This piece joins a motor to its worm gear and holds worm and wheel at their distance. Datum: centre of the motor's face, z along the worm, y towards the wheel.

- Motor: 50 mm face, pilot 20 × 3, M4 holes at x = ±18 and at y = −18.
- Worm: 10 across, ending at z = 46. Its tip runs in a pressed bush, 8.03 outside, z = 50 to 58.
- Wheel: 43.1 across, 12 wide, centred on x = 0. Its axis runs along x at y = 24.03, z = 34. It turns on a stub axle with a pressed shank, 8.06 × 13, whose flange seats at x = −9.6.
- Brake bracket: foot at z = 5, with a 4 mm peg at x = 10.3, y = 20.0 that slides in along x and pushes with up to 125 N.

The wheel loads its axle with 410 N along z and 150 N away from the worm. Beyond z = 15, housing ribs pass 12.4 above the worm's axis and, for x below −16, 9.5 to either side of the wheel's; on the side away from the worm these begin at z = 7 and, up to z = 17, run on past x = −7. We build 100,000 a year.

Bush and axle seats go into one casting, so a single jig reams both and sets the 24.03 mm between them. A380 is die-cast along z, and every wall tapers that way.

A 5 mm plate covers the motor's face, with a bore for the pilot and 4.4 mm holes for the screws. From it a half-round hood, 2.2 thick at its tip, reaches over the worm to the bush. It is open towards the wheel, where the teeth must enter. It narrows from 25 to 17.4 across, which keeps it under the ribs.

The axle sits in a channel, 14.4 × 16 at the plate. Its two legs are 4.2 thick there and 3.2 at the axle. They hold the shank at both ends, because the wheel hangs to one side and tips it. The channel's web faces the worm.

The peg's slot is 4.2 wide and open at the plate's edge, so the bracket can slide in sideways.

The model, in build123d:

```python
"""Front member. Z points along the worm, Y down to the wheel's axle."""

import math
from build123d import *

POD_W = 84
MODULE = 1.25
TEETH = 32
WORM_PITCH_D = 7.5
LEAD_ANGLE = math.degrees(math.asin(MODULE / WORM_PITCH_D))
WORM_LEAD = math.pi * MODULE / math.cos(math.radians(LEAD_ANGLE))
WHEEL_PITCH_D = TEETH * WORM_LEAD / math.pi
MOTOR_X, MOTOR_Z = POD_W / 2, (WHEEL_PITCH_D + WORM_PITCH_D) / 2
WHEEL_W = 12
AXLE_D = 8
DRUM_X = MOTOR_X + WHEEL_W / 2
MOTOR_FACE_Y = -34
MOTOR_CAP_D = 50
MOTOR_PILOT_D = 20
MOTOR_PCD = 36
M4_HOLE_D = 4.4
PLATE_T, PLATE_REACH, HOOD_D, HOOD_TIP_D, HOOD_L, HOOD_T = 5, 19, 25, 17.4, 50, 2.2
BUSH_D, BUSH_L = 8, 8
FORK_X, FORK_W, FORK_H, FORK_T = 18.5, 14.4, 16, 4.2  # the channel that carries the wheel's axle
TANG_R = 4
BRAKE_X = DRUM_X + 4.3
PEG_D = 4
HOLDER_X = MOTOR_X + MOTOR_PCD / 2
TANG = (BRAKE_X - HOLDER_X, MOTOR_Z - TANG_R)
UP = (Align.CENTER, Align.CENTER, Align.MIN)


def tan(degrees):
    return math.tan(math.radians(degrees))


def polar(radius, degrees):
    return radius * math.cos(math.radians(degrees)), radius * math.sin(math.radians(degrees))


def half_section(*points):
    """Radius and height of a round piece about Z."""
    with BuildSketch(Plane.XZ) as section:
        Polygon(*points, align=None)
    return section.sketch


def sleeve(outer, inner, start, end):
    return half_section((inner / 2, start), (outer / 2, start), (outer / 2, end), (inner / 2, end))


def drafted(outline, start, end, angle):
    """An outline on the XY plane, extruded from the height start to end; it narrows by the angle, or widens if that is negative."""
    with BuildPart() as prism:
        extrude(Pos(0, 0, start) * outline, amount=abs(end - start), dir=(0, 0, end - start))
        walls = [f for f in prism.faces() if abs(f.normal_at().Z) < 0.5]
        draft(walls, Plane((0, 0, start), z_dir=(0, 0, end - start)), angle)
    return prism.part


def disc(diameter, x=0, y=0):
    with BuildSketch() as outline, Locations((x, y)):
        Circle(diameter / 2)
    return outline.sketch


MOTOR_HOLES = [polar(MOTOR_PCD / 2, angle) for angle in (180, 270, 0)]  # the last one takes the brake bracket's screw


def hood_core():
    """The room for the motor's pilot and the worm."""
    pilot = MOTOR_PILOT_D / 2 + 0.03
    return half_section((0, 0), (pilot + 0.1, 0), (pilot, PLATE_T), (HOOD_TIP_D / 2 - HOOD_T, HOOD_L), (0, HOOD_L))


as_cast = False

left, tip_r, fork_end = FORK_X - MOTOR_X, HOOD_TIP_D / 2, FORK_H / 2 - MOTOR_FACE_Y
with BuildPart() as hood:
    revolve(half_section((0, PLATE_T), (HOOD_D / 2, PLATE_T), (tip_r, HOOD_L), (tip_r - 0.6, HOOD_L + BUSH_L), (0, HOOD_L + BUSH_L)), Axis.Z)
    split(bisect_by=Plane((0, 0, HOOD_L), z_dir=(0, 1, tan(1.5))), keep=Keep.BOTTOM)
with BuildPart() as member:
    with BuildSketch(mode=Mode.PRIVATE) as plate:
        Circle(MOTOR_CAP_D / 2)
        with Locations((left - 1.4, 0)):
            Rectangle(PLATE_REACH - left + 1.4, MOTOR_Z + FORK_H / 2 + 1.4, align=Align.MIN)
        fillet(plate.vertices().group_by(Axis.Y)[-1], 2)
        with Locations((BRAKE_X - MOTOR_X + 10, TANG[1])):  # the brake bracket's peg slides in here
            SlotCenterToCenter(20, PEG_D + 0.2, mode=Mode.SUBTRACT)
        with Locations(*MOTOR_HOLES):
            Circle(M4_HOLE_D / 2, mode=Mode.SUBTRACT)
    add(drafted(plate.sketch, 0, PLATE_T, 2))
    add(hood.part)
    with Locations((0, 0, HOOD_L)):
        Cone(tip_r - HOOD_T, tip_r - HOOD_T - 0.3, BUSH_L, align=UP)
    with BuildSketch(mode=Mode.PRIVATE) as channel, Locations((left + FORK_W / 2, MOTOR_Z)):
        Rectangle(FORK_W, FORK_H)
        with Locations((0, FORK_T - 0.4)):
            Rectangle(FORK_W - 2 * FORK_T, FORK_H, mode=Mode.SUBTRACT)
    add(drafted(channel.sketch, PLATE_T, fork_end, 1))
    revolve(hood_core(), Axis.Z, mode=Mode.SUBTRACT)
    if as_cast:
        add(drafted(disc(BUSH_D - 1.2), HOOD_L, HOOD_L + BUSH_L, -2), mode=Mode.SUBTRACT)
    else:
        revolve(sleeve(BUSH_D, 0, HOOD_L, HOOD_L + BUSH_L), Axis.Z, mode=Mode.SUBTRACT)
        with BuildSketch(Plane.YZ.offset(left)), Locations((MOTOR_Z, -MOTOR_FACE_Y)):
            Circle(AXLE_D / 2)
        extrude(amount=FORK_W, mode=Mode.SUBTRACT)

result = member.part
```
